Two track wheels share one fixed spindle, one at each end, and I need that spindle. It is held fast at its middle in steel parts: a beam 40 mm wide or, for the front wheels, a plate 30 mm thick, both with 30.2 mm holes. Each front spindle also has two 8 mm guide discs with the same hole welded to it, from 31 to 39 mm on each side of the middle.

From the middle outward, the same on both sides:
- a seal for a 30 mm shaft, from 68 to 75 mm;
- two 6205 bearings with a spacer between them, from 76 to 110 mm;
- a 5 mm washer and an M16 lock nut, which ends at 127.4 mm;
- the inside of the wheel's cap, at 132 mm.

The wheel's load acts 109 mm out. At worst one wheel takes half the loaded machine over a stone, 3.9 kN. Wet sand surrounds everything inboard of the seals. We build 150 machines a year with eight of these in each.

A stepped round piece points to turning from bright S355 bar: strong enough, and its middle can be welded into the frame without preheating at this size. The bar is held by its middle while both ends are turned and threaded.

The body stays 30 mm in diameter out to 76 mm, so it fills the frame's hole, gives the seal its running surface and forms the shoulder for the inner bearing. With 3.9 kN at 109 mm, bending where it leaves the front plate is about 138 MPa. At the shoulder the 25 mm seat sees 84 MPa.

The chamfer at both ends of the 30 mm body is 0.5 mm deep and 1 mm long, so the shoulder's face reaches 29 mm. The 0.8 mm chamfer of the other edges would leave a face only 28.4 mm across, while the bearing's own rounded corner can reach 28 mm. They might then meet on a ring just 0.2 mm wide, which 15 kN from the nut would press with 850 MPa, far above the steel's yield. With the 29 mm face the ring is at least 0.5 mm wide and the pressure at most 335 MPa, and the seal's lip still has a slope to ride up.

The seats are 24.99 mm, so the bearings slide on by hand. They end at 109.5 mm, half a millimetre short of the bearings' outer face, so that the washer clamps the rings and not the shoulder. A 13 mm relief lets the M16 thread run out. The ends lie at 129 mm, past the nut and 3 mm clear of the cap.

The part in FreeCAD (millimetres):

```python
"""Spindle."""

import FreeCAD as App
import Part
from FreeCAD import Vector

CHAMFER = 0.8  # on turned edges
WHEEL_BEARING = (25, 52, 15)
WHEEL_FACE = 130
BEARING_DEPTH = 20
BEARING_GAP = 4
SEAT_DEPTH = BEARING_DEPTH + 2 * WHEEL_BEARING[2] + BEARING_GAP
SPINDLE_D, SPINDLE_THREAD, SPINDLE_END_DEPTH = 30, 16, 1
BODY_CHAMFER = (0.5, 1)  # depth and length: it leaves the inner bearing a shoulder 29 across


def stepped(start, steps, chamfer=CHAMFER):
    """Half the outline (r, z) of a row of cylinders (diameter, where it ends), with every outside corner chamfered.
    A third item gives a cylinder its own chamfer (depth, length)."""
    points = []
    for k, (d, end, *own) in enumerate(steps):
        depth, length = own[0] if own else (chamfer, chamfer)
        rises, falls = k == 0 or steps[k - 1][0] < d, k == len(steps) - 1 or steps[k + 1][0] < d
        points += [(d / 2 - depth, start), (d / 2, start + length)] if rises else [(d / 2, start)]
        points += [(d / 2, end - length), (d / 2 - depth, end)] if falls else [(d / 2, end)]
        start = end
    return points


def spindle_profile(face):
    """From the middle out: body, bearing seat, thread relief, thread."""
    seat, end = face - BEARING_DEPTH - 0.5, face - SPINDLE_END_DEPTH
    steps = [(SPINDLE_THREAD, -seat - 3), (SPINDLE_THREAD - 3, -seat), (WHEEL_BEARING[0] - 0.01, SEAT_DEPTH - face), (SPINDLE_D, face - SEAT_DEPTH, BODY_CHAMFER),
             (WHEEL_BEARING[0] - 0.01, seat), (SPINDLE_THREAD - 3, seat + 3), (SPINDLE_THREAD, end)]
    return stepped(-end, steps)


outside = spindle_profile(WHEEL_FACE)
points = outside + [(0, outside[-1][1]), (0, outside[0][1])]
profile = Part.Face(Part.makePolygon([Vector(r, 0, z) for r, z in points + points[:1]]))

result = profile.revolve(Vector(0, 0, 0), Vector(0, 0, 1), 360)
Part.show(result)
```
